- Carries drive from a motor on the left of a gantry to a belt pulley on the right.
- Datum: the left end.
- Coupler, bore 8, grips the first 7 mm with two M4 set screws at right angles. For fitting the motor it must slide 10.5 mm further onto the shaft.
- Ball bearing 608, bore 8, from 308 to 315 mm. It must be tight on the shaft and stopped toward the left.
- Pulley, bore 8, from 317.5 to 333.5 mm. It must be able to turn to any angle before its set screws are tightened, to square the machine.
- Room on the right: to 345 mm.
- Torque 200 N mm at most; belt pull 31 N at 329 mm. Wind-up at the pulley's 6.4 mm radius under 0.05 mm.
- Round bar in stock is in inch sizes.
- 50 a year.

All three bores are 8 mm, and the nearest stock bar above that is 3/8 inch, 9.525. Turning only the ends down to 8 leaves the long middle thick, and gives the bearing its shoulder at 308 for nothing.

- Left end: 7.99 for 18 mm, so the coupler has its 7 mm grip and 10.5 mm to slide back. An 8 mm long flat takes one of its set screws.
- Bearing seat: 8.005 for 7 mm, a light press, with a 0.5 taper that leads the ring on.
- Right end: 7.99 and left round, so that the pulley can be set at any angle. The shaft ends at 340.

In 6061-T6 aluminium, 200 N mm winds the shaft up about 0.0033 rad, or 0.02 mm at the pulley. Belt pull bends the 8 mm seat with 31 x 17.5 / 50 = 11 MPa. Steel would be stiffer than needed, and heavier. The bar is sawn, turned from both ends in a collet, and the flat milled.

The model, in build123d:

```python
"""Cross shaft. Along z from the coupler's end; the bearing is pressed on up to the shoulder. The pulley's end is left round, so that the beam can be squared."""

from build123d import *

CELL = 20
RAIL_X = 204.5
SIDE_IN = RAIL_X - CELL / 2
LEAD_IN = 0.5
FLAT_DEPTH = 0.5
SHAFT_BAR = 9.525  # 3/8 inch bar, turned down to 8 at its ends only
SHAFT_D, SHAFT_SEAT = 7.99, 8.005  # 8 g6 for coupler and pulley, 8 k5 for the 608 bearing
SHAFT_L, SHAFT_END, SHAFT_CHAMFER = 340, 216.5, 0.5
SHAFT_FLAT_L, SHAFT_NECK_L = 8, 18  # the coupler slides back on the neck while the motor is fitted
BEARING_W = 7
PLATE_T = 10
SHAFT_JOURNAL_L = SHAFT_END - SIDE_IN + PLATE_T  # from the shoulder at the bearing to the pulley's end


def block(xs, ys, zs, mode=Mode.ADD):
    """A box between two faces on each axis."""
    with Locations((sum(xs) / 2, sum(ys) / 2, sum(zs) / 2)):
        Box(*(abs(b - a) for a, b in (xs, ys, zs)), mode=mode)


def both(width, middle=0):
    return (middle - width / 2, middle + width / 2)


shoulder, end, seat, bar = SHAFT_L - SHAFT_JOURNAL_L, SHAFT_D / 2, SHAFT_SEAT / 2, SHAFT_BAR / 2
with BuildPart() as shaft:
    with BuildSketch(Plane.XZ):
        neck = [(0, 0), (end, 0), (end, SHAFT_NECK_L), (bar, SHAFT_NECK_L)]
        journal = [(bar, shoulder), (seat, shoulder), (seat, shoulder + BEARING_W), (end, shoulder + BEARING_W + LEAD_IN), (end, SHAFT_L)]
        Polygon(*neck, *journal, (0, SHAFT_L), align=None)
    revolve(axis=Axis.Z)
    rims = shaft.edges().filter_by(GeomType.CIRCLE).sort_by(Axis.Z)
    chamfer([rims[0], rims[-1]], SHAFT_CHAMFER)
    block(both(SHAFT_D), (end - FLAT_DEPTH, SHAFT_D), (0, SHAFT_FLAT_L), Mode.SUBTRACT)

result = shaft.part
```
